- Stiffens the rim of an octagonal fixture table and gives it side faces for clamping.
- Datum: the table's top face. The top plate is 13 mm thick and 800 mm across flats.
- One piece hangs under each of the eight edges, its outer face flush with the plate's edge.
- An arm passes under the turning table, 95 mm below the datum.
- The side faces take the same clamping system as the top: 16 mm holes, 50 mm apart in a row.
- The table carries 250 kg and is tilted right over.
- Cutting dust and spatter.
- Quantity: 480 a year, eight to a table.

A rim plate on edge stiffens the thin top. Per millimetre of width, a 67 mm deep strip is (67/13)³ = 137 times as stiff as the top plate. With the top it makes the table 80 mm deep and leaves 15 mm above the passing arm.

The strip is 12 mm S235, laser cut with its holes in one pass and welded under the top. Its length, 321.4 mm, is the side of the octagon at the inner face. Neighbouring strips therefore just touch at their inner edges and leave an open vee outside, with square-cut ends and no mitre.

Eleven 16 mm holes stand in two staggered rows, 13 mm above and below the middle. Each row keeps the 50 mm pitch, and the shift of 25 mm gives twice as many positions. The stagger leaves 20 mm of metal between holes and 12.5 mm to the long edges.

CAD program (build123d, mm):

```python
"""Table skirt, drawn flat: x runs along the table's edge, y is up and z points outward.

The origin is the middle of the inner face, 46.5 mm below the table's top face.
"""

import math
from functools import cache
from build123d import *

FACING = 2  # taken off the table's top face after welding
TABLE_FLATS, TABLE_DEPTH, TABLE_TOP, TABLE_SKIRT, TABLE_HOLE, TABLE_GRID = 800, 80, 15 - FACING, 12, 16, 50


@cache
def make_table_skirt():
    length, depth = (TABLE_FLATS - 2 * TABLE_SKIRT) * math.tan(math.pi / 8), TABLE_DEPTH - TABLE_TOP
    with BuildPart() as skirt:
        with BuildSketch():
            Rectangle(length, depth)
            with Locations(*[(k * TABLE_GRID / 2, 13 if k % 2 else -13) for k in range(-5, 6)]):
                Circle(TABLE_HOLE / 2, mode=Mode.SUBTRACT)
        extrude(amount=TABLE_SKIRT)
    return skirt.part


result = make_table_skirt()
```
